Inside a delivery aircraft, the skin is tied to the frame at four places, of which this is the rear left one. The datum is an M4 nut in the top of the frame's flange, with x outboard and z up; the flange runs from x = -14 to 8. Two 7 mm rotor leads run along above it, over the nut, with their undersides at z = 6.5. The lower shell's curved inner face lies about 45 mm outboard. At about z = 24 the shell meets the top cover, with a rubber seal behind the joint. The cover's M3 screw enters from outside, almost level, at x = 45, z = 36, 1.6 mm ahead of the nut, and slants about 7° forward as it goes in. Air at 80 km/h against a 36 km/h wind can lift the cover with about 60 N here. The yearly need is 100.

One piece has to reach a flat flange, a curved shell and a slanting screw. Printing it in PA12 powder gives it the shell's own curve for nothing, which suits 100 a year.

It is an angle 30 mm long. The foot is 5 mm thick, counterbored to 3 mm under the M4 screw's head. The upright follows the shell's inner face with 0.1 mm for adhesive, and is cut back where the seal passes. Above the joint it forms a pad about 10 mm thick with a 4 mm hole for a melted-in M3 insert, since the cover comes off for service and a thread in nylon would wear.

A 5 mm web braces the corner. The foot is weakest across its screw hole, where 60 N acts 45 mm away: 2.7 N m on about 94 mm³ is 29 MPa, about 60% of PA12's strength.

CAD program (CadQuery, mm):

```python
"""Rear left bracket. The brief's nut is at x = -184, y = 135, z = 20 here, and outboard is -x."""

import math
import cadquery as cq

BODY_PITCH, DECK_PITCH = 17, 25
IN_DECK = cq.Location((0, 0, 0), (1, 0, 0), DECK_PITCH - BODY_PITCH)  # from square to the seam to square to the belly
WALL, BOND = 1.6, 0.1
SEAM, CROWN, CROWN_Y, CROWN_SCALE = 24, 282, 445, (0.22, 0.1)  # crown
RIM = [(0, -127), (67, -124), (129, -108), (174, -85), (201, -44), (213, 22), (229, 118), (243, 251),
       (251, 402), (252, 552), (238, 655), (201, 743), (149, 808), (75, 841), (0, 849)]
KEEL = [(0, 32), (50, 32), (100, 32), (145, 32), (172, 40), (173, 95), (174, 166), (176, 260),
        (176, 354), (176, 430), (173, 464), (150, 477), (100, 480), (50, 480), (0, 480)]
RISE = (0, 0.4, 0.8, 1, 1)
TUMBLE = {1: ((0, 0.015, 0.1, 0.55, 1), (0, 0.02, 0.44, 0.66, 1), (0, 0.01, 0.13, 0.55, 1)),  # side, rear, front
          -1: ((0, 0.02, 0.19, 0.59, 1), (0, 0.01, 0.15, 0.55, 1), (0, 0.01, 0.36, 0.75, 1))}
WATERLINES = (0, 0.08, 0.18, 0.3, 0.42, 0.54, 0.66, 0.78, 0.9, 1)
SEAL_H = 12
SEAL_T = 1.5
BRACKET_Y, BRACKET_STATION = 135, 6.15  # place along the deck, station of its screw
BRACKET_W, BRACKET_T, BRACKET_SEAT, BRACKET_PAD, COVER_SCREW_AT = 30, 5, 3, 10, 0.03
M4_HOLE = 4.5
DECK_GAP = 40
FRAME_X = 170
FRAME_BOLT_X = 184
BELLY = -50


def block(x, y, z):
    """A box between two values on each axis."""
    size = (x[1] - x[0], y[1] - y[0], z[1] - z[0])
    return cq.Workplane("XY").box(*size, centered=False).translate((x[0], y[0], z[0]))


def bezier(poles, t):
    return sum(math.comb(4, i) * t**i * (1 - t) ** (4 - i) * v for i, v in enumerate(poles))


def outline(half, station):
    poles = half + [(-x, y) for x, y in half[-2:0:-1]]
    k, f = math.floor(station), station % 1
    weights = ((1 - f) ** 3, 3 * f**3 - 6 * f * f + 4, -3 * f**3 + 3 * f * f + 3 * f + 1, f**3)
    return [sum(w * poles[(k - 1 + j) % len(poles)][i] for j, w in enumerate(weights)) / 6 for i in (0, 1)]


def surface(half, station, t):
    """The upper (1) or lower (-1) skin, from the seam (t = 0) to the flat of the crown or belly (t = 1)."""
    x, y = outline(RIM, station)
    flat = (CROWN_SCALE[0] * x, CROWN_Y + CROWN_SCALE[1] * (y - CROWN_Y)) if half > 0 else outline(KEEL, station)
    side, rear, front = (bezier(poles, t) for poles in TUMBLE[half])
    k = (y - RIM[0][1]) / (RIM[-1][1] - RIM[0][1])
    x, y = x + (flat[0] - x) * side, y + (flat[1] - y) * (rear + (front - rear) * k * k * (3 - 2 * k))
    slope = math.radians(DECK_PITCH - BODY_PITCH)
    top = CROWN if half > 0 else BELLY / math.cos(slope) - y * math.tan(slope)
    return cq.Vector(x, y, SEAM + (top - SEAM) * bezier(RISE, t))


def normal(half, station, t, step=1e-5):
    along = surface(half, station + step, t) - surface(half, station - step, t)
    return (along.cross(surface(half, station, t + step) - surface(half, station, t - step)) * half).normalized()


def skin(half, station, t, out=0.0):
    return surface(half, station, t) + normal(half, station, t) * out


def hull(half, out=0.0):
    """One half of the body as a solid, grown by out."""
    stations = range(2 * len(RIM) - 2)
    rings = [[skin(half, s, t, out) for s in stations] for t in WATERLINES]
    rings[0] = [cq.Vector(p.x, p.y, SEAM) for p in rings[0]]
    knots = list(range(len(stations) + 1))
    return cq.Solid.makeLoft(
        [cq.Wire.assembleEdges([cq.Edge.makeSpline(ring, periodic=True, parameters=knots)]) for ring in rings]
    )


def room(out):
    return hull(1, out).fuse(hull(-1, out))


def shell_bracket():
    """Screwed on the side frame and bonded to the shell; its top takes a screw of the cover. In DECK."""
    y, foot = BRACKET_Y, DECK_GAP / 2
    screw = skin(1, BRACKET_STATION, COVER_SCREW_AT, -WALL - BOND)
    outward = normal(1, BRACKET_STATION, COVER_SCREW_AT)
    screw_x, _, screw_z = (IN_DECK * cq.Location(screw)).toTuple()[0]
    wall, top, span = screw_x - BRACKET_PAD, screw_z + 7, (y - BRACKET_W / 2, y + BRACKET_W / 2)

    web = (
        cq.Workplane("XZ", origin=(0, y, 0))
        .polyline([(FRAME_X + 30, foot + 1), (wall + 1, foot + 1), (wall + 1, top - 10)])
        .close()
        .extrude(BRACKET_T / 2, both=True)
    )
    seal = block(
        (0, CROWN), (y - 60, y + 60), (SEAM - SEAL_H / 2 - 0.5, SEAM + SEAL_H / 2 + 0.5)
    ).cut(room(-WALL - SEAL_T - 0.8))
    screw_hole = cq.Solid.makeCylinder(2, 16, screw + outward, outward * -1)  # heat-set insert M3

    return (
        block((FRAME_X + 5, wall + 30), span, (foot, foot + BRACKET_T))
        .union(block((wall, wall + 30), span, (foot, top)))
        .union(web)
        .intersect(cq.Workplane(obj=room(-WALL - BOND).moved(IN_DECK)))
        .cut(cq.Workplane(obj=seal.val().moved(IN_DECK)))
        .copyWorkplane(cq.Workplane("XY", origin=(FRAME_BOLT_X, y, foot + BRACKET_T)))
        .cboreHole(M4_HOLE, 2 * 4.2, BRACKET_T - BRACKET_SEAT)
        .cut(cq.Workplane(obj=screw_hole.moved(IN_DECK)))
    )


result = shell_bracket().mirror("YZ")
```
